Design the foot of a lifting bracket for a floor-mounted robot; four brackets are bolted to its cast base. Take as datum the point midway between two upright M16 threads, 34 mm apart, in the base's flat top face. The casting ends 30 mm outboard of them, and another screw's seat begins 80 mm inboard. The foot must carry a fork pocket, a box section 50 mm long whose upright side stands 80 mm outboard and spans heights of 125 to 235 mm, including its corners' 18 mm outer radii. A 12 mm gusset below the pocket lands on the same upright plane, from 21 mm up. Both are welded on. The worst case is a crane lift on two brackets: 7.4 kN straight up, 245 mm outboard of the threads. Yearly need: 480.

The lift tries to tip the foot about its inboard heel. With the heel 62 mm behind the bolts, each bolt sees 7.4 × 307 / 62 / 2 = 18 kN, about a ninth of what breaks an M16 of class 10.9. A shorter heel would raise that, and the neighbouring screw's seat forbids a much longer one.

The L-shape is flame cut in one piece from 80 mm S355 plate, so no weld lies in its inner corner. The sole is 40 mm thick. Across the two 17.5 mm holes, 45 mm of width remains, and 7.4 kN × 245 mm gives 150 MPa there.

The upright tapers from 24 to 16 mm and laps the pocket's side by 35 mm for its weld. The pocket's corner curves away over the lower 18 mm and the upright's top edge is rounded by 3 mm, so the two touch over 14 mm; the lift presses them together there, and pulls at the gusset's weld below. A 40 mm radius eases the inner corner and still clears the bolt heads. Only the two holes are drilled.

The part in build123d (millimetres):

```python
"""Fork foot. The brief's datum lies at (345, 45, 40); x runs outboard, y up and z across the width."""

import math
from collections import namedtuple
from build123d import *

X, Y, Z = Vector(1, 0, 0), Vector(0, 1, 0), Vector(0, 0, 1)


def shift(on, u=0.0, v=0.0, w=0.0):
    return Plane(on.location * Pos(u, v, w))


def outline(points, radius=0.0):
    """A polygon through (u, v) or (u, v, corner radius)."""
    if sum(a[0] * b[1] - b[0] * a[1] for a, b in zip(points, points[1:] + points[:1])) < 0:
        points = points[::-1]
    ends = []
    for before, here, after in zip(points[-1:] + points[:-1], points, points[1:] + points[:1]):
        corner, r = Vector(here[:2]), here[2] if len(here) > 2 else radius
        back, ahead = (Vector(before[:2]) - corner).normalized(), (Vector(after[:2]) - corner).normalized()
        half = math.radians(back.get_angle(ahead)) / 2
        leg = r / math.tan(half)
        ends.append((corner + back * leg, corner + (back + ahead).normalized() * (r / math.sin(half) - r) if r else None, corner + ahead * leg))
    edges = []
    for (start, middle, end), following in zip(ends, ends[1:] + ends[:1]):
        if middle is not None:
            edges.append(Edge.make_three_point_arc(start, middle, end))
        if (following[0] - end).length > 1e-6:
            edges.append(Edge.make_line(end, following[0]))
    return Face(Wire(edges))


def rectangle(u0, u1, v0, v1, radius=0.0):
    return outline([(u0, v0), (u1, v0), (u1, v1), (u0, v1)], radius)


def lathed(points, on=Plane.XY):
    """The solid of revolution through (diameter, height) or (diameter, height, corner radius)."""
    profile = outline([(p[0] / 2, *p[1:]) for p in points])
    return Solid.revolve(Plane(on.origin, on.x_dir, -on.y_dir) * profile, 360, Axis(on.origin, on.z_dir))


CLEARANCE = {3: 3.4, 4: 4.5, 5: 5.5, 6: 6.6, 8: 9, 10: 11, 12: 13.5, 16: 17.5, 20: 22}
Drilling = namedtuple("Drilling", "on d depth tap tap_depth pitch ream", defaults=(0, 0, 0, 0))
Bolts = namedtuple("Bolts", "m length grip spots kind", defaults=("ISO4762",))  # on a joint face, with the heads grip above it


def drilled(on, spots, d, depth):
    return [Drilling(shift(on, *spot), d, depth) for spot in spots]


def clearance_for(bolts, on, beyond=1.0):
    return drilled(shift(on, w=bolts.grip), bolts.spots, CLEARANCE[bolts.m], bolts.grip + beyond)


def drill(holes):
    cutters = []
    for hole in holes:
        d = hole.ream or hole.d
        thread = [(d, -hole.tap_depth), (hole.tap, -hole.tap_depth)] if hole.tap else []
        cutters.append(lathed([(0, -hole.depth - 0.3 * hole.d), (d, -hole.depth), *thread, (hole.tap or d, 0.2), (0, 0.2)], hole.on))
    add(cutters, mode=Mode.SUBTRACT)


Sheet = namedtuple("Sheet", "flat thickness folds", defaults=((),))
K_FACTOR = 0.38


def bend_allowance(thickness, angle=90):
    """The inside radius is one thickness."""
    return math.radians(abs(angle)) * thickness * (1 + K_FACTOR)


def folded(sheet):
    t = sheet.thickness
    part = Solid.extrude(sheet.flat, Z * t)
    for fold in sheet.folds:
        along = (Vector(fold.end) - Vector(fold.start)).normalized()
        out, width = along.cross(Z), bend_allowance(t, fold.angle)
        root = Vector(fold.start) - out * (width / 2)
        axis = Axis(root + Z * (2 * t if fold.angle > 0 else -t), -along if fold.angle > 0 else along)
        cut = Plane(root, along, -out) * rectangle(0, math.dist(fold.start, fold.end), -t, 0)
        flange = part.split(Plane(root + out * width, z_dir=out)).translate(-out * width).rotate(axis, abs(fold.angle))
        part = part.split(Plane(root, z_dir=-out)).fuse(Solid.revolve(cut, abs(fold.angle), axis), flange)
    add(part)


FOOT_HEIGHT = 45
Tube = namedtuple("Tube", "width height wall radius start end")  # along x
FORK_WIDTH = 80
POCKET_X = 545
FORK_POCKET = Tube(240, 110, 10, 18, -25, 25)
POCKET_INNER = POCKET_X - FORK_POCKET.width / 2
FORK_BOLTS, FORK_HEEL = Bolts(16, 65, 40, [(345, 17), (345, -17)], "ISO4017"), 283
FORK_SOLE = Plane((0, FOOT_HEIGHT, FORK_WIDTH / 2), X, Y)
FORK_FOOT_SHEET = Sheet(outline([(FORK_HEEL, FOOT_HEIGHT), (POCKET_INNER, FOOT_HEIGHT), (POCKET_INNER, 205), (POCKET_INNER - 16, 205),
                                 (POCKET_INNER - 24, FOOT_HEIGHT + FORK_BOLTS.grip, 40), (FORK_HEEL, FOOT_HEIGHT + FORK_BOLTS.grip)], 3), FORK_WIDTH)
FORK_FOOT_HOLES = clearance_for(FORK_BOLTS, FORK_SOLE)
sheet = FORK_FOOT_SHEET
holes = FORK_FOOT_HOLES

with BuildPart() as part:
    folded(sheet)
    if holes:
        drill(holes)

result = part.part
```
